At the head of a desk's lifting column, a square steel tube pushes up the housing that carries the desk top. This plate joins the tube to the housing and holds the gear motor. Datum: the tube's axis, at the housing floor's upper face; x runs along the housing.

- Tube: 33 mm square, 1.5 mm wall, corner radius 3, from below. It may not stand above the plate.
- Floor: 5 mm steel with 4.5 mm holes at x ±33, y ±12. M4 x 10 screws come up from below.
- Motor: on top of the plate, 60 mm square, with 6 mm lugs and 4.5 mm holes at x ±16, y ±35 for M4 x 10 screws from above. A 2 mm boss centres it in the tube.
- Free room: x ±42, y ±48.
- Load: the tube pushes up with 1,750 N against the floor; the motor turns with 8 N m.
- Dry rooms, 20,000 a year.

The plate sits on top of the floor, so the whole lift hangs on the four floor screws: 1,750 / 4 = 440 N each, or 50 MPa in an M4.

Between the tube's face and those screws the plate bends over 16.5 mm. Half the load there makes 14.4 N m, and across 84 mm of 4 mm plate, less two 4 mm motor holes, that is 71 MPa. S235 is ample. The 4 mm also gives every M4 thread its full diameter in depth, so all eight holes are tapped and no loose nuts are needed in the housing.

The outline is 76 x 84 mm with the corners cut at 16 mm. The plate is blanked together with a 33.2 mm square seat. The tube goes right through the seat, ends flush with the top so that the motor lies flat, and is welded there. The threads are drilled and tapped in a jig, and the plate is zinc plated after welding.

The part in CadQuery (millimetres):

```python
"""Mounting plate."""

import cadquery as cq

TUBE_R = 3
LOAD_W = 33
PLAY = 0.2
PLATE, PLATE_CORNER = (76, 84, 4), 16
PLATE_SCREWS = [(x, y) for x in (-33, 33) for y in (-12, 12)]
MOTOR_SCREWS = [(x, y) for x in (-16, 16) for y in (-35, 35)]


def tube_seat(w, h):
    """An opening that a tube is pushed through and welded in."""
    return cq.Sketch().rect(w + PLAY, h + PLAY).vertices().fillet(TUBE_R).reset()


plate = (
    cq.Workplane("XY")
    .box(*PLATE, centered=(True, True, False))
    .edges("|Z")
    .chamfer(PLATE_CORNER)
    .edges("|Z")
    .fillet(4)
    .faces(">Z")
    .workplane(origin=(0, 0, 0))
    .placeSketch(tube_seat(LOAD_W, LOAD_W))
    .cutThruAll()
    .faces(">Z")
    .workplane(origin=(0, 0, 0))
    .pushPoints(PLATE_SCREWS + MOTOR_SCREWS)
    .hole(4)  # M4
)

result = plate
```
